- Closes the opening over a robot's service sockets. A technician takes it off now and then; patients shouldn't.
- Opening: 64 mm wide, 50 mm high, corners of 8 mm, in a panel 2.5 mm thick. The panel is round, with an outside radius of 144.4 mm about an upright axis.
- One M3 threaded insert lies behind the panel, 41 mm above the opening's centre, in line with a 3.4 mm hole.
- Behind the opening, 13 mm are free.
- Splashes and wiping; no load to speak of.
- In the same grey as the panel.
- Yearly need: 100.

With a single screw 41 mm above the opening's centre, the hatch could swing like a pendulum. A spigot on its back prevents that: 63 by 49 mm, with 0.5 mm of play all round, reaching 2 mm into the panel's thickness.

The outer plate is 2 mm thick and follows the round panel. At 76 by 82 mm it overlaps the opening by 6 mm at the sides, 7 mm below and 25 mm above, where it has to reach the screw. The lap sends splashes past the edge, though without a seal it only sheds water.

A screw rather than a snap keeps curious hands out. Sintered PA12 gives plate and spigot in one piece with the right curve, and at this number a mould would never pay. It comes out white and slightly porous, so bare it would miss the panel's grey and hold dirt when wiped. It's therefore sealed with a filling primer and painted all over in the panel's grey, with a two-part polyurethane paint that stands wiping. Some 0.1 mm of coat on each face leaves the spigot 0.4 mm of play all round and the M3 screw a hole of 3.2 mm.

The part in FreeCAD (millimetres):

```python
"""Socket hatch, in its place on the robot: z is the panel's upright axis, and the opening's centre lies at z = 597 on the -x side.
The skin is the robot's shell under the panel, here at a radius of 141.8; offsets count outward from it.
Sintered PA12, sealed and painted all over in the panel's grey; sizes are before paint."""

import FreeCAD as App
import Part
from FreeCAD import Vector
import math

CLEAR = {3: 3.4, 4: 4.5, 5: 5.5, 6: 6.6, 8: 9.0}


def sin(a):
    return math.sin(math.radians(a))


def cos(a):
    return math.cos(math.radians(a))


BOND = 0.1
BASE_R = 280
BELL_TURNS_Z = 150
BELL = [(140, 36), (50, 0), (380, -22), (700, -14), (80, 0), (700, -19)]  # upward: (radius, turn inward) or (length, 0)
PANEL_T = 2.5
PANEL_FACE = BOND + PANEL_T
PANEL_SEAT = PANEL_FACE + 2 * BOND
HATCH_WINDOW, HATCH, HATCH_SCREW_Z = (64, 50, 597), (76, 82, 606), 638


def bell_runs(off):
    """The skin's runs at an offset, upward: (start, middle, end), with no middle if straight."""
    r, z, a, runs = BASE_R + off, BELL_TURNS_Z, 0, []
    for size, turn in BELL:
        start = Vector(r, 0, z)
        if turn:
            radius = math.copysign(size, turn) + off
            middle, end = [start + Vector(cos(b) - cos(a), 0, sin(b) - sin(a)) * radius for b in (a + turn / 2, a + turn)]
        else:
            middle, end = None, start + Vector(-sin(a), 0, cos(a)) * size
        runs.append((start, middle, end))
        r, z, a = end.x, end.z, a + turn
    return runs


def bell(outer, inner, z0, z1, start=-90, arc=180):
    """The layer between two offsets of the skin, in the whole runs that reach into z0 to z1."""
    sides = []
    for off in (outer, inner):
        sides.append([run for run in bell_runs(off) if run[2].z > z0 and run[0].z < z1])
    out, back = [[Part.Arc(*run).toShape() if run[1] else Part.makeLine(run[0], run[2]) for run in side] for side in sides]
    top = Part.makeLine(sides[0][-1][2], sides[1][-1][2])
    bottom = Part.makeLine(sides[1][0][0], sides[0][0][0])
    face = Part.Face(Part.Wire(out + [top] + back[::-1] + [bottom]))
    face.rotate(Vector(0, 0, 0), Vector(0, 0, 1), start)
    return face.revolve(Vector(0, 0, 0), Vector(0, 0, 1), arc)


def window(size, r=8):
    """Rounded block from the axis out through the wall on the -x side."""
    w, h, z = size
    block = Part.makeBox(BASE_R, w, h, Vector(-BASE_R, -w / 2, z - h / 2))
    return block.makeFillet(r, [e for e in block.Edges if e.BoundBox.XLength > 1])


# the screw sits on the skin's upright run
HATCH_SCREW = Vector(-next(run[0].x for run in bell_runs(0) if run[2].z >= HATCH_SCREW_Z), 0, HATCH_SCREW_Z)

spigot = bell(PANEL_FACE + 1, 0.6, HATCH[2] - 50, HATCH[2] + 50, 150, 60)
spigot = spigot.common(window((HATCH_WINDOW[0] - 1, HATCH_WINDOW[1] - 1, HATCH_WINDOW[2])))

p = bell(PANEL_SEAT + 2, PANEL_SEAT, HATCH[2] - 50, HATCH[2] + 50, 150, 60)
p = p.common(window(HATCH, 12))
p = p.fuse(spigot).removeSplitter()
p = p.cut(Part.makeCylinder(CLEAR[3] / 2, 8, HATCH_SCREW, Vector(-1, 0, 0)))

result = p
Part.show(result)
```
